The rear and top shell of a humanoid's head; five a year. Datum: nodding axis, x left, y rearward, z up, in mm.

- It comes down over a frame plate: x ±34, y −46 to 36, z 14 to 22, with pilot holes for 2.9 mm screws in the front edge at x ±28, z 18.
- It encloses a camera 80 wide up to z 153, and an actuator eye reaching y 64, z 134.
- The actuator, 16 square, rises from the neck at y 55; the head nods ±25°, and turns ±60° with the neck about the vertical through the datum.
- The neck is 78 wide, with its rear corners rounded to a radius of 36; its rear edge lies at y 40, z −23.5 while the head is level.
- A light strip is let in flush along each side: middle line from (y −78, z −6.5) to (77, 123), 11 high, narrowing behind the axis to 2.5.
- A removable face, 3.8 deep, covers the front above the strip. Its surface is an arc through (y −66, z −30), (−80, 80), (−61, 200), swept about a vertical axis at y 140. Its 6 mm magnets, at x ±41, z 85, stand back to y −65.
- Tether lines pass upright at x ±125, y 71 while the head looks ahead; they don't turn with it.

A closed, doubly curved shell with slots and inner brackets, five times a year, suits powder printing in PA12. Nothing has to draw from a mould. The wall is 3.5 mm at the sides and crown, and thins to about 2.1 mm where the back rounds in, which still prints soundly. The head is about 150 mm wide, which leaves 50 mm to each tether line while it looks ahead. Turned, it does not always clear them: the lines stand 144 mm from the turning axis, and the back of the head reaches 134 mm when level but about 170 mm when tipped back 25°, so at full turn it would run into a line by about 26 mm. The controller's designer is therefore asked for a joint limit while the robot is on the tether: the head turns beyond ±20° only when it is nodded at least 5° forward. Within ±20° a line stays at least 93 mm from the head's middle plane, and the head's half width is 74 mm, which leaves 19 mm to the line's middle at any nod. Nodded 5° forward, the back reaches about 125 mm of the 144, which leaves 19 mm at any turn. The head keeps its ±25° and its ±60°, but on the tether it can't look level or up while it is turned beyond ±20°.

The shell is open where the face sits, with 0.2 mm of room behind it. That opening also gives the screwdriver its way to the frame. Two 4 mm brackets hang in front of the frame's edge and take the screws. Each joins the side wall above the light strip's slot, so the slot does not cut it off. Two ledges further back rest on the frame's top and carry the weight.

Each magnet pocket is 3.5 mm deep for a 2.5 mm magnet. The last millimetre receives the face's own magnet, so the pair locates the face as well as holding it.

Below z = −11 the shell is open for the neck. A notch in the nape, 72 mm wide and up to z = 16, clears the actuator and the neck's rear edge when the head nods. With the head tipped back 25°, that edge comes to y 46, z −4. The neck is wider than the notch, but its rear corners are rounded, so only about 69 mm of its width rises above z = −11.

CAD program (build123d, mm):

```python
"""Skull."""

import math
from functools import cache
from types import SimpleNamespace as Sizes
from build123d import *

CLEARANCE = {2: 2.4, 2.2: 2.6, 2.5: 2.9, 2.9: 3.4, 3: 3.4, 4: 4.5, 5: 5.5, 6: 6.6}
HEAD = {2: 3.8, 2.2: 4.2, 2.5: 4.5, 2.9: 5.5, 3: 5.5, 4: 7, 5: 8.5, 6: 10}
SUNK_HEAD = 2.24  # ISO 10642 head, in diameters
X, Y, Z = Vector(1, 0, 0), Vector(0, 1, 0), Vector(0, 0, 1)
CUT = Mode.SUBTRACT
BOTH = (1, -1)


class Screws:
    """A set of equal screws: where their heads seat, the way they are driven, and the thickness that they pass before the thread."""

    def __init__(self, kind, d, length, grip, way, seats):
        self.kind, self.d, self.length, self.grip, self.way, self.seats = kind, d, length, grip, way, [Vector(p) for p in seats]
        self.name = {"cap": f"Cap screw M{d}x{length}", "sunk": f"Countersunk screw M{d}x{length}", "button": f"Button screw M{d}x{length}",
                     "tapping": f"Tapping screw {d}x{length}"}[kind]

    def mirrored(self, side=-1):
        """The set for the other side of x = 0."""
        return Screws(self.kind, self.d, self.length, self.grip, flip(self.way, side), [flip(p, side) for p in self.seats])

    def seen_from(self, place):
        """The set in the frame of a piece that stands at place."""
        back = place.inverse()
        return Screws(self.kind, self.d, self.length, self.grip, turned_by(back, self.way), [moved_by(back, p) for p in self.seats])


def flip(point, side):
    x, y, z = point
    return Vector(side * x, y, z)


def moved_by(place, point):
    return (place * Location(Vector(point))).position


def turned_by(place, way):
    return moved_by(place, way) - place.position


def aim(origin, z_dir, x_dir=None):
    """A place whose z looks along z_dir; x as near to x_dir as it can be."""
    z_dir = Vector(z_dir).normalized()
    x_dir = Vector(x_dir) if x_dir is not None else X if abs(z_dir.X) < 0.9 else Y
    return Location(Plane(Vector(origin), x_dir=x_dir - z_dir * x_dir.dot(z_dir), z_dir=z_dir))


MAGNET = Sizes(d=6, height=2.5)
JAW = -11
HEAD_ROWS = [(-86, -44, 162, 49, 7), (-58, -44, 174, 56, 8), (-24, -42, 186, 64, 10), (12, -32, 193, 71, 13), (46, -12, 192, 75, 14), (76, 7, 183, 74, 12), (99, 26, 168, 69, 9),
             (114, 46, 152, 61, 6), (123, 64, 136, 50, 4), (128, 79, 121, 38, 2), (130, 91, 109, 23, 1)]
HEAD_FULLNESS = 0.81  # how far a section reaches into the corners of its box; an ellipse has 0.71
FACE = Sizes(axis=140, profile=[(-66, -30), (-80, 80), (-61, 200)])
LIGHT = Sizes(front=(-78, -6.5), tip=(77, 123), height=11, point=2.5, tape=4, tape_thick=1.6, tape_end=62)
FACE_CATCH = Sizes(spots=[(x * 41, -66, 85) for x in BOTH], boss=10, pocket=6.3, enter=1)  # the face's magnets enter the skull's pockets
HEAD_FLOOR, HEAD_FRAME, HEAD_FRONT, SKULL_WALL = 14, 34, -46, 3.5
SKULL_SCREWS = Screws("tapping", 2.9, 13, 4, Y, [(x * (HEAD_FRAME - 6), HEAD_FRONT - 4, HEAD_FLOOR + 4) for x in BOTH])  # behind the face


def outline(corners):
    """A face through (u, v) corners; a third number rounds that corner."""
    points, runs = [Vector(c[0], c[1]) for c in corners], []
    for k, corner in enumerate(corners):
        here, radius = points[k], corner[2] if len(corner) > 2 else 0
        back, on = (points[k - 1] - here).normalized(), (points[(k + 1) % len(points)] - here).normalized()
        half = math.radians(back.get_angle(on)) / 2
        if radius:
            run = radius / math.tan(half)
            runs.append((here + back * run, here + (back + on).normalized() * (radius / math.sin(half) - radius), here + on * run))
        else:
            runs.append((here,))
    return joined(runs)


def joined(runs):
    """A face from arcs (three points) and corners (one point), with straight lines between them."""
    edges = []
    for run, following in zip(runs, runs[1:] + runs[:1]):
        if len(run) == 3:
            edges.append(Edge.make_three_point_arc(*run))
        if (run[-1] - following[0]).length > 1e-5:
            edges.append(Edge.make_line(run[-1], following[0]))
    return Face(Wire(edges))


def rect(u0, u1, v0, v1, radius=0):
    return outline([(u0, v0, radius), (u1, v0, radius), (u1, v1, radius), (u0, v1, radius)])


def symmetric(half):
    """All corners of an outline, from those with u >= 0."""
    return [*half, *((-c[0], *c[1:]) for c in reversed(half) if c[0])]


def prism(axis, face, start, end, mode=Mode.ADD, at=Location()):
    """Extrudes a sketch along x (u, v are y, z), y (x, z) or z (x, y)."""
    start, end = sorted((start, end))
    plane = {"x": Plane.YZ.offset(start), "y": Plane.XZ.offset(-end), "z": Plane.XY.offset(start)}[axis]
    extrude(face.moved(at * plane.location), amount=end - start, dir=turned_by(at, plane.z_dir), mode=mode)


def block(x0, x1, y0, y1, z0, z1, mode=Mode.ADD, at=Location()):
    prism("z", rect(x0, x1, y0, y1), z0, z1, mode, at)


def half_section(corners):
    """The sketch of a round piece from (radius, z) corners; a third number chamfers that corner."""
    points, spots = [Vector(c[0], 0, c[1]) for c in corners], []
    for k, corner in enumerate(corners):
        sides = (points[k - 1], points[(k + 1) % len(points)])
        spots += [points[k] + (p - points[k]).normalized() * corner[2] for p in sides] if len(corner) > 2 else [points[k]]
    return Face(Wire.make_polygon(spots))


def bored(corners, spots, way):
    """Cuts holes of one (radius, depth) profile."""
    tool = Solid.revolve(half_section(corners), 360, Axis.Z)
    add([tool.moved(aim(p, way)) for p in spots], mode=CUT)


def holes(diameter, spots, way, depth, lead_in=0):
    """Flat-ended holes of the given depth; lead_in chamfers the mouth."""
    mouth = [(diameter / 2 + lead_in, 0), (diameter / 2, lead_in)] if lead_in else [(diameter / 2, 0)]
    bored([(0, 0), *mouth, (diameter / 2, depth), (0, depth)], spots, way)


def clear(screws, above=0):
    """Clearance holes for a set of screws, with room for the heads so far above their seats."""
    r, deep = CLEARANCE[screws.d] / 2, screws.grip + 0.01
    head = SUNK_HEAD * screws.d / 2 if screws.kind == "sunk" else HEAD[screws.d] / 2 + 0.5
    seat = [(head, 0), (r, head - r)] if screws.kind == "sunk" else [(head, 0), (r, 0)] if above else [(r, 0)]
    bored([(0, -above), *([(head, -above)] if above else []), *seat, (r, deep), (0, deep)], screws.seats, screws.way)


@cache
def head_solid(wall):
    """Lofted from front to back through full, rounded sections that narrow toward the jaw."""
    sections, c = [], HEAD_FULLNESS
    for k, (y, low, top, half, lean) in enumerate(HEAD_ROWS):
        steep = (k / (len(HEAD_ROWS) - 1)) ** 4
        y, low, top, half = y - wall * steep, low + wall * (1 - steep), top - wall * (1 - steep), half - wall * (1 - steep)
        points = [Vector(u * (half - lean * (0.4 - v) ** 2 * 0.8), y, (top + low) / 2 + v * (top - low) / 2) for u, v in symmetric([(0, -1), (c, -c), (1, 0), (c, c), (0, 1)])]
        handles = [(after - before) / 5.5 for before, after in zip(points[-1:] + points[:-1], points[1:] + points[:1])]
        sections.append(Wire([Edge.make_bezier(points[i - 1], points[i - 1] + handles[i - 1], points[i] - handles[i], points[i]) for i in range(len(points))]))
    return Solid.make_loft(sections)


def face_solid(depth):
    """All that lies behind the face, less depth."""
    arc = [Vector(0, y + depth, z) for y, z in FACE.profile]
    axis = [Vector(0, FACE.axis, p.Z) for p in arc]
    section = Face(Wire([Edge.make_three_point_arc(*arc), Edge.make_line(arc[2], axis[2]), Edge.make_line(axis[2], axis[0]), Edge.make_line(axis[0], arc[0])]))
    return Solid.revolve(section.rotate(Axis((0, FACE.axis, 0), Z), -80), 160, Axis((0, FACE.axis, 0), Z))


def light_edge(up, y):
    """Height of the light strip's lower (-1) or upper (1) edge at y; behind the pitch axis it runs to a point."""
    (y0, z0), (y1, z1) = LIGHT.front, LIGHT.tip
    height = LIGHT.height - (LIGHT.height - LIGHT.point) * max(y, 0) / y1
    return z0 + (z1 - z0) * (y - y0) / (y1 - y0) + up * height / 2


def light_slot():
    stations = (-100, 0, LIGHT.tip[0])
    return outline([(y, light_edge(-1, y)) for y in stations] + [(y, light_edge(1, y)) for y in reversed(stations)])


def above_light():
    return outline([(-100, light_edge(1, -100)), (0, light_edge(1, 0)), (0, 200), (-100, 200)])


@cache
def make_head_skin():
    with BuildPart() as head:
        add(head_solid(0) & face_solid(0))
        add(head_solid(SKULL_WALL) & face_solid(3), mode=CUT)
        block(-100, 100, -120, 120, -60, JAW, CUT)
        prism("x", outline([(24, JAW - 1), (70, JAW - 1), (70, 16, 4), (50, 8)]), -36, 36, CUT)
    return head.part


head, c = make_head_skin(), FACE_CATCH
front = Solid.extrude(above_light().moved(Plane.YZ.offset(-100).location), X * 200).cut(face_solid(4))
with BuildPart() as skull:
    add(head)
    add(front, mode=CUT)
    prism("x", light_slot(), -100, 100, CUT)
    for side in BOTH:
        # a bracket in front of the frame, above the light strip, and a ledge that rests on the frame
        for x, y, z, deep, high in ((HEAD_FRAME - 11, HEAD_FRONT - 4, HEAD_FLOOR + 15, 4, 12), (HEAD_FRAME - 3, 8, HEAD_FLOOR + 8, 16, 4)):
            add(head_solid(SKULL_WALL / 2) & Solid.make_box(50, deep, high, Plane((min(side * x, side * (x + 50)), y, z))))
        block(side * (HEAD_FRAME - 11), side * (HEAD_FRAME + 2), HEAD_FRONT - 4, HEAD_FRONT, HEAD_FLOOR - 1, HEAD_FLOOR + 16)
    for x, y, z in c.spots:
        add(head_solid(SKULL_WALL / 2) & Solid.make_box(30, MAGNET.height + c.enter + 2, c.boss, Plane((x - c.boss / 2 if x > 0 else x + c.boss / 2 - 30, y, z - c.boss / 2))))
    holes(c.pocket, c.spots, Y, MAGNET.height + c.enter)
    clear(SKULL_SCREWS)

result = skull.part
```
